Six positive plates of one battery cell must be joined and connected to the next cell through the plastic partition between them. With the datum at the cell's middle, level with the plate tops, the plates' lead tabs stand at x = ±4, ±12 and ±20 mm; each is 16 mm wide, 1.5 thick and 9 high. The partition's face is 24.8 mm away at tab height and 24.9 at the hole, which is 11 mm across, in line with the tabs and 16.5 mm up; the wall there is 1.3 mm thick. A matching lead piece meets this one in the hole, which must end up acid-tight. Negative plates stand level with the positives, and their separators reach 2 mm higher. The plates go into the cell from above with this piece on them. Current is 75 A steady and 600 A for starting; 500,000 a year.

Lead-tin is cast straight on to the tabs, so they fuse with it and need no separate joint. The bar is 22 mm wide and 6 thick. The mould draws off along the tabs, so the bar's sides and free end and the riser's sides and back narrow by 1° toward the riser's top; draft across the width would leave them none in that direction. The riser's face toward the partition is flat and upright, since 1° there would widen the gap at the hole by 0.2 mm; the piece can shift off that side of the mould as its back and free end come clear. The bar's underside is 5 mm above the plates, clear of the negatives, and it takes in 4 mm of each tab.

At one end a riser, 17 mm wide and 6.8 thick at the hole, stands against the partition. It goes in with 0.1 mm of play at the bar. Electrodes then squeeze it from behind, leaving a dimple 8 mm across and 2.5 deep. That moves 126 mm³ of lead, and 114 mm³ is enough to close the gap and fill this side's half of the hole. It takes the flat face to do so: draft across the width would set the face back toward its edges, and the dimple would move about 124 mm³ where 125 mm³ is needed. The riser also presses 0.1 mm into the plastic on a 16 mm ring, which makes the seal.

The weld is the smallest section: 95 mm², or 6.3 A/mm² at 600 A.

The part in CadQuery (millimetres):

```python
"""Positive link strap. Cast on to like lugs; its riser lies on the partition at +x.

The origin is at the cell's middle in x, at the lugs' middle in y, and at the bar's underside in z, 5 mm above the plate tops.
LINK_Z, PLATE_Z, CORE_Z, STRAP_Z and the z of cell_wall count from the case's underside.
"""

import cadquery as cq
from math import radians, tan

WALL = 3
DRAFT = 0.5
CASE_H = 250
MELT = 1
CELL_PITCH = 51.1
PARTITION = 1.1  # partitions thicken downward with the cores' draft
EAR_H = 12
LINK_Z, LINK_D, LAND_D = 250.5, 11, 16  # weld holes and the lands that seal round them; cored instead of punched
PLATE_H = 228
PLATE_Z = 6
POSITIVES, NEGATIVES = range(-5, 6, 2), range(-6, 7, 2)  # places in the stack, from its middle
FAN = DRAFT / NEGATIVES[-1]  # from one plate to the next
POSITIVE_FRAME = 1.5
NEGATIVE_PASTE = 1.5  # thickness of a negative plate over its paste
LUG_W, LUG_H, LUG_SUNK = 16, 9, 4
STRAP_W, STRAP_T, STRAP_END, RISER_W, RISER_T = 22, 6, 24.3, 17, 7
RISER_PLAY, RISER_BITE = 0.1, 0.1  # off the partition as it goes in, and into it once welded
DIMPLE_D, DIMPLE_DEPTH = 8, 2.5
FILLET = 0.8
STRAP_DRAFT = 1  # toward the riser's top, since the mould draws off along the lugs
CORE_Z = CASE_H + EAR_H + MELT
STRAP_Z = PLATE_Z + PLATE_H + LUG_H - LUG_SUNK


def cell_wall(z):
    """From the middle of a cell to its partition, at height z."""
    return (CELL_PITCH - PARTITION) / 2 - (CORE_Z - z) * tan(radians(DRAFT))


def lug(place):
    """The lug of the plate at that place, as it lies in the strap."""
    pitch = (cell_wall(PLATE_Z) - NEGATIVE_PASTE / 2) / NEGATIVES[-1]
    return (
        cq.Workplane("XY", origin=(0, 0, PLATE_H))
        .box(POSITIVE_FRAME, LUG_W, LUG_H, centered=(True, True, False))
        .rotate((0, 0, 0), (0, 1, 0), place * FAN)
        .translate((place * pitch, 0, PLATE_Z - STRAP_Z))
    )


link = LINK_Z - STRAP_Z
top = link + RISER_W / 2
back, face = cell_wall(LINK_Z) - RISER_T, cell_wall(STRAP_Z) - RISER_PLAY
lean = tan(radians(STRAP_DRAFT))
shoulder = STRAP_T + 1  # the riser is as wide as the bar up to here

# the free end and the riser's back have draft; the face toward the partition is upright
strap = (
    cq.Workplane("XZ")
    .moveTo(-STRAP_END, 0)
    .lineTo(face, 0)
    .lineTo(face, top + 1)
    .lineTo(back + (top + 1 - link) * lean, top + 1)
    .lineTo(back - (link - STRAP_T - FILLET) * lean, STRAP_T + FILLET)
    .tangentArcPoint((-FILLET, -FILLET))
    .lineTo(-STRAP_END + STRAP_T * lean, STRAP_T)
    .close()
    .extrude(STRAP_W, both=True)
)

# give the sides their draft, round the riser's top and narrow it above the strap
outline = (
    cq.Workplane("YZ")
    .moveTo(-STRAP_W / 2, 0)
    .lineTo(STRAP_W / 2, 0)
    .lineTo(STRAP_W / 2 - shoulder * lean, shoulder)
    .lineTo(RISER_W / 2 + (link - shoulder) * lean, shoulder)
    .lineTo(RISER_W / 2, link)
    .threePointArc((0, top), (-RISER_W / 2, link))
    .lineTo(-RISER_W / 2 - (link - shoulder) * lean, shoulder)
    .lineTo(-STRAP_W / 2 + shoulder * lean, shoulder)
    .close()
    .extrude(CELL_PITCH, both=True)
)
strap = strap.intersect(outline)

for place in POSITIVES:
    strap = strap.cut(lug(place))

# the electrodes flatten the riser into the partition, dent it, and pack the hole with its metal
land = (
    cq.Workplane("YZ", origin=(cell_wall(LINK_Z) + RISER_BITE, 0, link))
    .circle(LAND_D / 2)
    .extrude(-WALL)
)
plug = (
    cq.Workplane("YZ", origin=(CELL_PITCH / 2, 0, link))
    .circle(LINK_D / 2)
    .extrude(-WALL)
)
dimple = (
    cq.Workplane("YZ", origin=(back, 0, link))
    .circle(DIMPLE_D / 2)
    .extrude(DIMPLE_DEPTH, both=True)
)

result = strap.union(land).union(plug).cut(dimple)
```
